- Carries one signal from a plug's blade to a circuit board, and presses on the blade. Four per jack, 2,000,000 a year.
- Positions in mm: x back from the port's face, y up from the port's axis.
- Board: x 12.4 to 14.0, with a 0.75 hole at y -5.85, soldered on the back.
- Plug to IEC 60603-7: enters from the front above y -3.4, its blades facing down.
- Neighbouring contacts stand 1.02 to either side.
- Insulating tray: groove floor at y -6.05, at least 0.64 wide at the front. A slot 0.52 wide at x 10.9 to 11.7, y -2.6 to -0.55, guides the free end.
- Earthed metal: a wall at x 0.8, with a sill that slopes from x 0.8, y -4.2 up to x 1.5, y -3.5; and a side wall 0.93 from the middle of the outermost contact. Keep 0.6 away for 1,000 V.
- 1.5 A, 750 matings, 0.5 to 1.5 N on the blade.

Spring force, conductivity and price meet in phosphor bronze. The strip is 0.4 mm thick, cut and formed in a progressive die, with gold over nickel to last 750 matings.

From the board the leg runs forward along the tray, turns back through 180 degrees and rises rearward at 22 degrees. An entering plug meets the low end first and pushes the slope down instead of butting against a tip. The long way round also makes a soft spring in a short port. I expect 0.7 to 1.4 N on the blade, to be tested.

The bend has a 0.8 mm inside radius, twice the thickness. Bending stress is high there, so the strip widens from 0.45 to 0.6 mm, which cuts it by a quarter. Neighbouring bows still stand 0.42 mm apart. The bow's front is at x 1.6, 0.8 mm from the metal wall. The sill is nearer, at 0.67 mm, and the side wall is 0.63 mm from the outermost contact's bow, only 0.03 mm more than the least allowed.

The tail measures 0.6 mm across its corners, so it drops freely into the 0.75 mm hole, and it stands 0.6 mm out for the solder.

CAD program (OpenSCAD, mm):

```openscad
// Outer contact.

$fn = 96;

BOARD_X = 12.4;
BOARD_T = 1.6;
BOARD_BACK = BOARD_X + BOARD_T;
TAIL_OUT = 0.6;
CONTACT_T = 0.4;
CONTACT_W = 0.45;
CONTACT_R = 0.8;
OUTER_ROW = -5.85;
BOW_X = 2.8;
BOW_W = 0.6;
BOW_END_X = 4.7;
BOW_TAPER = 0.7;
BOW_FLAT = 0.8;
SLOPE = 22;
BEAM_L = 8.1;
eps = 0.01;

tail = BOARD_BACK + TAIL_OUT;
w = CONTACT_W / 2;
wide = BOW_W / 2;
inner = CONTACT_R;
middle = CONTACT_R + CONTACT_T / 2;
outer = CONTACT_R + CONTACT_T;
bow_y = OUTER_ROW + middle;
bend_x = BOW_X + BOW_FLAT;
bend_y = bow_y + 2 * middle;

// A point of the bow's half turn, from the leg at 0 to the flat at 180.
function turn(r, angle) = [BOW_X - r * sin(angle), bow_y - r * cos(angle)];

// A point of the bend between the bow and the beam.
function bend(r, angle) = [bend_x + r * sin(angle), bend_y - r * cos(angle)];

module leg() {
    translate([0, OUTER_ROW, 0])
        rotate([90, 0, 0])
            linear_extrude(height = CONTACT_T, center = true)
                polygon([
                    [tail, -w], [BOW_END_X, -w], [BOW_END_X - BOW_TAPER, -wide], [BOW_X - eps, -wide],
                    [BOW_X - eps, wide], [BOW_END_X - BOW_TAPER, wide], [BOW_END_X, w], [tail, w],
                ]);
}

module bow() {
    turn_steps = $fn / 2;
    bend_steps = 8;

    linear_extrude(height = BOW_W, center = true)
        polygon(concat(
            [for (i = [0 : turn_steps]) turn(outer, 180 * i / turn_steps)],
            [for (i = [0 : bend_steps]) bend(inner, SLOPE * i / bend_steps)],
            [for (i = [bend_steps : -1 : 0]) bend(outer, SLOPE * i / bend_steps)],
            [for (i = [turn_steps : -1 : 0]) turn(inner, 180 * i / turn_steps)]
        ));
}

module beam() {
    end = bend(middle, SLOPE);

    translate([end[0], end[1], 0])
        rotate([90, 0, SLOPE])
            linear_extrude(height = CONTACT_T, center = true)
                polygon([
                    [-eps, -wide], [0, -wide], [BOW_TAPER, -w], [BEAM_L, -w],
                    [BEAM_L, w], [BOW_TAPER, w], [0, wide], [-eps, wide],
                ]);
}

// From the tail's end to the tip. The bow, which stays under the plug, is wider than the beam.
module contact_strip() {
    union() {
        leg();
        bow();
        beam();
    }
}

contact_strip();
```
